- Sits in one side of a robot's forked forearm. It supports the swinging wrist on its outside, and a shaft that drives the tool's twist on its inside, on the same axis.
- Datum: the outer face of the fork's 6 mm wall, inward positive. The wall has a 54 mm bore and four M4 threads on a 64 mm circle.
- Wrist bearing, 40 × 52 × 7 mm, pressed into the wrist from +9 to +16 mm. The wrist is located elsewhere, so the inner ring must slide.
- Two shaft bearings, 8 × 19 × 6 mm, at −4 to +2 and +12 to +18 mm.
- Outside, a pulley turns 5 mm off the wall, in a pocket 82 mm wide. Its 28 mm hub faces the wall; its rim, 40 mm across with the belt, starts 13.7 mm off. Inside, a bevel gear's shim starts at +18 mm.
- Up to 300 N from the wrist; shaft at 4,600 rpm.
- 30 a year.

Three bearings on one axis ask for one turned piece. It is 6061-T6, since 300 N is little for these diameters and the part rides at the end of the arm.

The flange is 74 mm across and only 4 mm thick, which leaves 1 mm to the pulley. A 53.96 mm body centres it in the wall. The wrist's journal is 39.98 mm, so the inner ring slides on it. The shoulder behind stops at +8.5 mm, half a millimetre short of the ring, and so never pushes the wrist sideways.

Each shaft bearing has its own 18.99 mm seat, a light press, with a 16.5 mm way between them that makes both shoulders. Body, journal and inner seat are turned in one clamping. The outer seat is then bored with the piece held by its journal, because it can't be reached from the other end.

CAD program (OpenSCAD, mm):

```openscad
// Bearing cartridge.

$fn = 180;

CLEAR_M4 = 4.5;
FIT = 0.04;  // play of a pilot in its bore; it comes off the spigot
RING_FIT = 0.02;
FLOAT = 0.02;  // play of a ring that must slide along its axis
POCKET_X = [-49, 57];
WRIST_X = [-41, 28];
WRIST_BEARING = [40, 52, 7];
SHAFT_BEARING = [8, 19, 6];
CARTRIDGE_D = 74;
CARTRIDGE_BODY = 54;
CARTRIDGE_PCD = 64;
CARTRIDGE_L = 18;
CARTRIDGE_WAY = 16.5;
eps = 0.01;

function polar(r, angle) = [r * cos(angle), r * sin(angle)];

function circle_of(pcd, n, start = 0) =
    [for (k = [0 : n - 1]) polar(pcd / 2, start + 360 * k / n)];

// Cylinders from z0 to z1 along the z axis.
module rod(d, z0, z1, spots = [[0, 0]]) {
    for (p = spots)
        translate([p[0], p[1], z0])
            cylinder(d = d, h = z1 - z0);
}

// Revolves the half section (diameter, z) about the z axis.
module turned(points) {
    rotate_extrude()
        polygon([for (p = points) [p[0] / 2, p[1]]]);
}

// z = 0 is its flange's seat, and z points inward; its journal slides into the wrist's bearing.
module bearing_cartridge() {
    d = WRIST_BEARING[0] - FLOAT;
    shoulder = WRIST_X[0] + 0.5 - POCKET_X[0];
    od = SHAFT_BEARING[1] - RING_FIT / 2;
    width = SHAFT_BEARING[2];

    difference() {
        turned([
            [od + 0.6, -4],
            [CARTRIDGE_D - 1, -4],
            [CARTRIDGE_D, -3.5],
            [CARTRIDGE_D, 0],
            [CARTRIDGE_BODY - FIT, 0],
            [CARTRIDGE_BODY - FIT, 5.5],
            [CARTRIDGE_BODY - 1, 6],
            [d + 3, 6],
            [d + 3, shoulder],
            [d, shoulder],
            [d, CARTRIDGE_L - 0.8],
            [d - 1.6, CARTRIDGE_L],
            [od + 0.6, CARTRIDGE_L],
            [od, CARTRIDGE_L - 0.3],
            [od, CARTRIDGE_L - width],
            [CARTRIDGE_WAY, CARTRIDGE_L - width],
            [CARTRIDGE_WAY, width - 4],
            [od, width - 4],
            [od, -3.7]
        ]);
        rod(CLEAR_M4, -4 - eps, eps, circle_of(CARTRIDGE_PCD, 4, 45));
    }
}

bearing_cartridge();
```
